- Sits on top of a robot's forearm, where the tool's two cables and its air hose leave the arm.
- Datum: middle of the front edge of a flat seat, 130 mm long and 72 mm wide; x runs back along the forearm.
- M3 threads in the seat at x = 8 and 98, y = ±22.
- Openings in the seat: 36 mm across at x = 24, for the cables' leads; 20 mm across at x = 115, for the air tube.
- To be carried: two M12 panel sockets over the first opening, with plugs 17 mm across that stand 61 mm above the box's roof and are turned by hand, and an M16 hose gland with a 19 mm nut over the second.
- The lines tug at the box as the wrist moves.
- IP40; 150 a year.

I make a low box that covers the seat, 14 mm high, so that it adds little to the lever of the lines' pull on the four screws. The cables pull at the ends of their plugs, 75 mm over the seat. A sideways tug of 20 N there makes 1.5 N m. The box would tip on its long edge, 58 mm from the two far screws, so each of these bears 13 N, which is little for an M3. Walls and roof are 3 mm, and the front wall is 5 mm.

The two sockets stand 24 mm apart over the larger opening. That leaves 7 mm between the plugs, and their leads come straight up. The gland is over the smaller opening, 15 mm from the rear edge, where its nut just clears the wall.

The M3 screws run down through 10 mm bosses, with their heads sunk 4 mm. Between sockets and gland the 3 mm roof runs on flat. A hollow block there, with its top 40 mm over the seat, would make the box 26 mm higher, and no socket, lead or tube would use it.

The box is open beneath, so sockets and gland are fitted and wired before it goes on. Sintered nylon suits a hollow box with bosses inside, and there is no mould to make.

The part in CadQuery (millimetres):

```python
"""Top box. z = 0 lies on the seat, and the middle of the seat's front edge is at x = -258, y = 0."""

import cadquery as cq

CLEAR = {2: 2.4, 2.5: 2.9, 3: 3.4, 4: 4.5, 5: 5.5, 6: 6.6, 8: 9}
TOP_BOX = (-258, -128, 36, 14)
TOP_BOX_SCREWS = [(x, y) for x in (-250, -160) for y in (22, -22)]
PLUGS, GLAND_AT = [(-234, 12), (-234, -12)], (-143, 0)


def slab(x0, x1, y0, y1, high, r):
    """A block on z = 0 with rounded upright edges."""
    return (
        cq.Workplane("XY", origin=(x0, y0, 0))
        .box(x1 - x0, y1 - y0, high, centered=False)
        .edges("|Z")
        .fillet(r)
    )


def service_box(size, screws):
    """Builds a low box on z = 0, open beneath, with sunk screws."""
    x0, x1, half, high = size
    posts = cq.Workplane("XY").pushPoints(screws).circle(10 / 2).extrude(high)
    room = slab(x0 + 5, x1 - 3, 3 - half, half - 3, high - 3, 4).cut(posts)
    return (
        slab(x0, x1, -half, half, high, 7)
        .cut(room)
        .copyWorkplane(cq.Workplane("XY", origin=(0, 0, high)))
        .pushPoints(screws)
        .cboreHole(CLEAR[3], 6.5, 4)
    )


top = cq.Workplane("XY", origin=(0, 0, TOP_BOX[3]))

result = (
    service_box(TOP_BOX, TOP_BOX_SCREWS)
    .copyWorkplane(top)
    .pushPoints(PLUGS)
    .hole(12.2)
    .copyWorkplane(top)
    .pushPoints([GLAND_AT])
    .hole(16.2)
)
```
